This is the middle section of a sealed robot servo's body. It holds the motor and must carry away its heat, up to 29 W at stall. Coordinates: x, y from the case's centre, z from the servo's underside.

- Covers meet it at z = 6 and z = 28, outline 20 × 40, corners R1.5.
- A deck 17.7 × 37.7 (corners R1.15) sits in its top, down to z = 24.4. The bottom cover's lip, same plan, enters 1 mm.
- Round each is a gasket frame, 17.9 × 37.9 inside, section 0.4 wide × 0.68 high.
- Motor Ø17, axis (0, −9.79), z = 6.4 to 24.4, glued in.
- A bearing housing Ø15.4 hangs at y = 9.86 to z = 21.7, with legs below it within x = ±7.5.
- Four Ø1.7 screws pass at (±7.75, ±17.75).
- Two M1.6 screws from above end here at (±8.15, 3.55), tips at z = 21.5.
- Dust and spray; 50,000 a year.

Heat asks for metal, and everything inside runs straight from top to bottom, so one extruded section in 6063-T6 does the work. It is sawn a little long, and only its ends are milled, to a length of 22 mm.

The section has a Ø17.4 cradle, which leaves 0.2 mm a side for glue round the motor. Channels of Ø2.2 clear the long screws. The general wall is 2 mm, so a pocket of 17.9 × 37.9 leaves the deck a ledge of 0.95 mm along the walls. The pocket is 3.6 deep at the top and 1.2 at the bottom.

Round each pocket a rebate 0.55 wide and 0.5 deep squeezes the 0.68 gasket by 26%, and a land of 0.5 mm remains outside it for the cover to bear on.

Two Ø3.4 bosses in the section take the M1.6 threads, tapped 4.2 deep from z = 24.4. The screws engage 2.9 mm.

The part in CadQuery (millimetres):

```python
"""Middle case."""

import math
import cadquery as cq

CASE_W = 20
CASE_L = 40
CORNER_R = 1.5
CASE_BOTTOM = 6
CASE_TOP = 28
OUTPUT_Y = 9.86
TOP_SCREW = (1.6, 18, 3, 1.3)
SCREW_W, SCREW_L, TOP_SCREW_X, TOP_SCREW_Y = 15.5, 35.5, 8.15, 3.55
CORNERS = [(sx * SCREW_W / 2, sy * SCREW_L / 2) for sx in (-1, 1) for sy in (-1, 1)]
TOP_SCREWS = [(side * TOP_SCREW_X, TOP_SCREW_Y) for side in (-1, 1)]
CASE_WALL, CRADLE_WALL, CHANNEL_D, END_ROOM, PROFILE_R = 2, 1.25, 2.2, 2.6, 0.4  # the wall leaves the deck a ledge all round
PORT_D, PORT_THREAD, PORT_DRILL_D, PORT_DEPTH = 3.4, 4.2, 1.25, 5
POCKET_W, POCKET_L, POCKET_R, DECK_POCKET, LIP_POCKET = 17.9, 37.9, 1.25, 3.6, 1.2
REBATE_W = 0.55
REBATE_DEPTH = 0.5
MESH_1 = (0.3, 10, 49, 0.4, 0.05)
MESH_4 = (0.4, 12, 42, 0.46, 0.02)
CENTRES = {mesh: mesh[0] * (mesh[1] + mesh[2]) / 2 for mesh in (MESH_1, MESH_4)}
CENTRE_Y = OUTPUT_Y - CENTRES[MESH_4]
MOTOR_Y = CENTRE_Y - CENTRES[MESH_1]
MOTOR_D = 17
CRADLE_D = MOTOR_D + 0.4  # the deck places the motor, and glue fills the gap
DECK_Z = CASE_TOP - DECK_POCKET


def level(z):
    return cq.Workplane("XY", origin=(0, 0, z))


def lean(height, angle):
    return height * math.tan(math.radians(angle))


def turned(points, x=0, y=0):
    """A solid of revolution about an upright axis, from its (radius, z) outline."""
    return cq.Workplane("XZ").polyline(points).close().revolve(360, (0, 0, 0), (0, 1, 0)).translate((x, y, 0))


def rounded_block(width, length, radius, z, height):
    return level(z).rect(width, length).extrude(height).edges("|Z").fillet(radius)


def case_rooms():
    """The rooms of the extruded section: motor cradle, four screw channels and two bosses for the top screws."""
    inner_w, inner_l = CASE_W - 2 * CASE_WALL, CASE_L - 2 * CASE_WALL
    height = CASE_TOP - CASE_BOTTOM
    rooms = (
        level(CASE_BOTTOM).rect(inner_w, inner_l).extrude(height)
        .cut(level(CASE_BOTTOM).moveTo(0, MOTOR_Y).circle(CRADLE_D / 2 + CRADLE_WALL).extrude(height))
        .union(level(CASE_BOTTOM).moveTo(0, MOTOR_Y).circle(CRADLE_D / 2).extrude(height))
        .union(level(CASE_BOTTOM).moveTo(0, (END_ROOM - inner_l) / 2).rect(inner_w, END_ROOM).extrude(height))
        .union(level(CASE_BOTTOM).pushPoints(CORNERS).circle(CHANNEL_D / 2).extrude(height))
        .cut(level(CASE_BOTTOM).pushPoints(TOP_SCREWS).circle(PORT_D / 2).extrude(height))
    )
    # Seams of the round walls lie level with their centres and are not corners
    seams = (MOTOR_Y, TOP_SCREW_Y, -SCREW_L / 2, SCREW_L / 2)
    return (
        rooms.edges("|Z")
        .filter(lambda e: all(abs(e.Center().y - y) > 0.01 for y in seams))
        .fillet(PROFILE_R)
    )


case = rounded_block(CASE_W, CASE_L, CORNER_R, CASE_BOTTOM, CASE_TOP - CASE_BOTTOM).cut(case_rooms())

# Each end has a pocket for the spigot, and round it a rebate for the gasket
for z, way, depth in ((CASE_TOP, -1, DECK_POCKET), (CASE_BOTTOM, 1, LIP_POCKET)):
    for more, deep in ((0, depth), (REBATE_W, REBATE_DEPTH)):
        case = case.cut(rounded_block(POCKET_W + 2 * more, POCKET_L + 2 * more, POCKET_R + more, z, way * deep))

thread, drill = TOP_SCREW[0] / 2, PORT_DRILL_D / 2
for x, y in TOP_SCREWS:
    case = case.cut(turned([(0, DECK_Z), (thread, DECK_Z), (thread, DECK_Z - PORT_THREAD), (drill, DECK_Z - PORT_THREAD), (drill, DECK_Z - PORT_DEPTH),
                            (0, DECK_Z - PORT_DEPTH - lean(drill, 31))], x, y))

result = case
```
